- Stops radio noise from leaking round two metal fibre receptacles where they pass through a module's casing.
- Datum: the midpoint between the receptacles' axes, on the front wall of the casing's groove; mm.
- Barrels: 2.9 diameter, x ±3.125.
- Each barrel has a flange, 4.0 diameter, whose front face stands 0.7 behind the groove's front wall.
- Groove: 10.6 wide and 4.3 high once the casing is closed.
- The gasket is pushed over the barrels from the front. Barrels and gasket then drop sideways into the groove together, so it must not catch on the groove's edge.
- It must touch casing and flanges all round and conduct between them, without pushing the flanges hard.
- 100,000 a year; 0 to 70 °C.

The seal has to conduct and still give, so it is silicone filled with nickel-graphite. Its steps and holes are transfer moulded in one shot.

The body is a plate 10.4 × 4.6 and 0.6 thick. It is 0.2 narrower than the groove, so it drops in, and 0.3 taller, so closing the casing squeezes it by about 7% clear of the barrels. Above and below each barrel only 0.85 of rubber meets a gap of 0.70, so its long edges give by about 18% there.

A plate thick enough to touch the flanges everywhere would push hard on them. Only two round beads, 4.0 across like the flanges, rise another 0.3. The total of 0.9 meets a gap of 0.7, so the beads give by 0.2 while the plate between them stays free.

The holes are 2.9, the size of the barrels. The front edge has a 0.3 chamfer, which leads the plate past the groove's edge as it drops in.

The part in OpenSCAD (millimetres):

```openscad
// Port gasket. Closes the seam round both receptacles; its chamfered edge leads it into the groove

$fn = 96;

LC_X = 6.25 / 2;
GASKET = [10.4, 4.6, 0.9];
GASKET_R = 0.8;
BEAD_H = 0.3;
GASKET_LEAD = 0.3;
BARREL_D = 2.9;
FLANGE_D = 4;

eps = 0.01;

module base() {
    h = GASKET[2] - BEAD_H;
    hull()
        for (x = [-1, 1], y = [-1, 1])
            translate([x * (GASKET[0] / 2 - GASKET_R), y * (GASKET[1] / 2 - GASKET_R), 0]) {
                cylinder(h = GASKET_LEAD, r1 = GASKET_R - GASKET_LEAD, r2 = GASKET_R);
                translate([0, 0, GASKET_LEAD])
                    cylinder(h = h - GASKET_LEAD, r = GASKET_R);
            }
}

module gasket() {
    difference() {
        union() {
            base();
            for (x = [-LC_X, LC_X])
                translate([x, 0, GASKET[2] - BEAD_H - eps])
                    cylinder(h = BEAD_H + eps, d = FLANGE_D);
        }
        for (x = [-LC_X, LC_X])
            translate([x, 0, -eps])
                cylinder(h = GASKET[2] + 2 * eps, d = BARREL_D);
    }
}

gasket();
```
